Opposite its driven side, a small drive has a fixed plastic post, on which the second cheek of a forked arm link turns. This part goes between post and cheek. Datum: the drive's rear face, z outward, mm.

The post is Ø6. A collar, Ø9, ends at z 0.2, and the flange of a retaining screw, Ø6.9, sits at z 3.8. The cheek's inner face is at z 3.5. The part must be able to float 0.3 each way along the post, so that the fork slides on easily and can then be drawn tight.

The cheek has five M2 screws, 45° apart on a Ø16 circle, reaching 2.9 beyond its face. A raised arc of 10.1 radius in the cheek, 70° long, stops on the part's rim and centres it. Side load is about 45 N, turning slowly through up to 270°. Three an arm, 900 a year.

Between collar and screw flange there are 3.6 mm. Taking off 0.3 mm of float at each end leaves a disc 3 mm thick. That also gives the M2 screws 2.9 mm of thread, about seven turns, which calls for metal.

Aluminium 6061 suits: it is light, and 900 discs a year are quickly turned from bar, then drilled and tapped in a jig. The load on the post is low, 45 / (6 x 3) = 2.5 MPa, so the disc runs straight on the plastic without a bearing. Its bore is 6.2 mm, which leaves 0.1 mm all round. Anodising gives it a hard surface to run on.

The disc is Ø20, to sit inside the cheek's arc with 0.1 mm of play, and its rim is chamfered by 0.3 mm. Eight tapped holes go all the way round, although only five are used at a time, so the disc fits in any of eight positions.

The model, in OpenSCAD:

```openscad
// Idler. Here z = 0 is the face that meets the cheek, 3.5 mm out from the drive's rear face, and z points toward the drive.

$fn = 96;

horn_d = 20;
horn_t = 3;
horn_pcd = 16;  // eight M2 holes
idler_bore = 6.2;

eps = 0.01;

module drill(d, depth) {
    translate([0, 0, -eps])
        cylinder(d = d, h = depth + 2 * eps);
}

module horn_disc() {
    r = horn_d / 2;
    difference() {
        rotate_extrude()
            polygon([[0, 0], [r - 0.3, 0], [r, 0.3], [r, horn_t - 0.3], [r - 0.3, horn_t], [0, horn_t]]);
        for (a = [0:45:315])
            rotate([0, 0, a])
                translate([horn_pcd / 2, 0, 0])
                    drill(2, horn_t);
    }
}

difference() {
    horn_disc();
    drill(idler_bore, horn_t);
}
```
